We need the seal for an incubator's outer door, which has no catch: the seal must also hold the door shut. Four equal strips make a closed square, 476 mm along its outer edges.

Take a strip's outer edge as datum. The door's back and the painted steel frame that it closes on are 20 mm apart. A sheet liner is screwed to the door's back; its edge starts 19 mm in from the datum and leaves a gap underneath, 1.2 mm high and about 5.5 mm deep. The pull comes from bought magnet strips, 10 x 3 x 440 mm, one in each side. The seal has to follow a frame that is not perfectly flat. Each upright side of the frame also carries two plugs, whose domed heads, 12 mm across and 2 mm high, start 17 mm in from the datum. Room air, warm on one side, wiped with ethanol. That makes 12,000 strips a year.

A constant section in a soft material calls for extrusion, here in TPE, which can be welded at the corners. Both ends are mitred at 45°.

A foot 1.4 mm thick runs out to 24.5 mm, under the liner, whose 1.2 mm gap pinches it. The body is 18 mm wide and stays clear of the liner's edge. With a square edge it would overlap the frame's plug heads by 1 mm and ride up on them, so its inner edge on the frame's side has a 3 mm bevel. Where the heads start, the bevel is already 2 mm off the frame, which is their full height.

At 20.3 mm free height it just touches the frame across the 20 mm gap. Between foot and magnet is a hollow bellows with 0.6 mm side walls, 0.5 mm where they slope in to a narrow waist. It folds or stretches easily, so the magnet can follow the frame.

The magnet's pocket has only 0.5 mm of TPE in front, to keep the pull. Its short side is 447.5 mm long after mitring, enough for the 440 mm magnet, and the corner welds shut it in. The pocket is 10.5 x 3.5 mm, because in one of the magnet's own size, 10 x 3 mm, so long and limp a strip won't slide in reliably. The magnet draws itself forward to the frame, so the play behind it costs no pull.

The model, in build123d:

```python
"""Gasket strip. A soft bellows with a foot, and a pocket for the magnet, which draws it onto the frame; four are mitred together."""

from build123d import *

GASKET_LENGTH = 476
GASKET_WIDTH = 18
SIDES = (-1, 1)
CUT = Mode.SUBTRACT
MAGNET_STRIP, MAGNET_AT = (10, 3, 440), 18.3
MAGNET_PLAY = 0.5  # in width and in thickness, so that the magnet slides in; none of it thickens the front
PLUG_BEVEL = 3  # clears the plug heads on the frame
GASKET_OUTLINE = [(0, 0), (24.5, 0), (24.5, 1.4), (GASKET_WIDTH, 1.4), (GASKET_WIDTH, 9), (13, 12), (GASKET_WIDTH, 15),
                  (GASKET_WIDTH, 20.3 - PLUG_BEVEL), (GASKET_WIDTH - PLUG_BEVEL, 20.3),
                  (0, 20.3), (0, 15), (5, 12), (0, 9)]
GASKET_HOLLOWS = [[(0.6, 1), (17.4, 1), (17.4, 8.75), (12, 12), (17.4, 15.25), (0.6, 15.25), (6, 12), (0.6, 8.75)],
                  [(GASKET_WIDTH / 2 + s * (MAGNET_STRIP[0] + MAGNET_PLAY) / 2, MAGNET_AT + (u * (MAGNET_STRIP[1] + MAGNET_PLAY) - MAGNET_PLAY) / 2)
                   for s, u in ((-1, -1), (1, -1), (1, 1), (-1, 1))]]

with BuildPart() as gasket:
    with BuildSketch():
        Polygon(*GASKET_OUTLINE, align=None)
        for hollow in GASKET_HOLLOWS:
            Polygon(*hollow, align=None, mode=CUT)
    extrude(amount=GASKET_LENGTH / 2, both=True)
    for end in SIDES:
        split(bisect_by=Plane((0, 0, end * GASKET_LENGTH / 2), z_dir=(-1, 0, -end)))

result = gasket.part
```
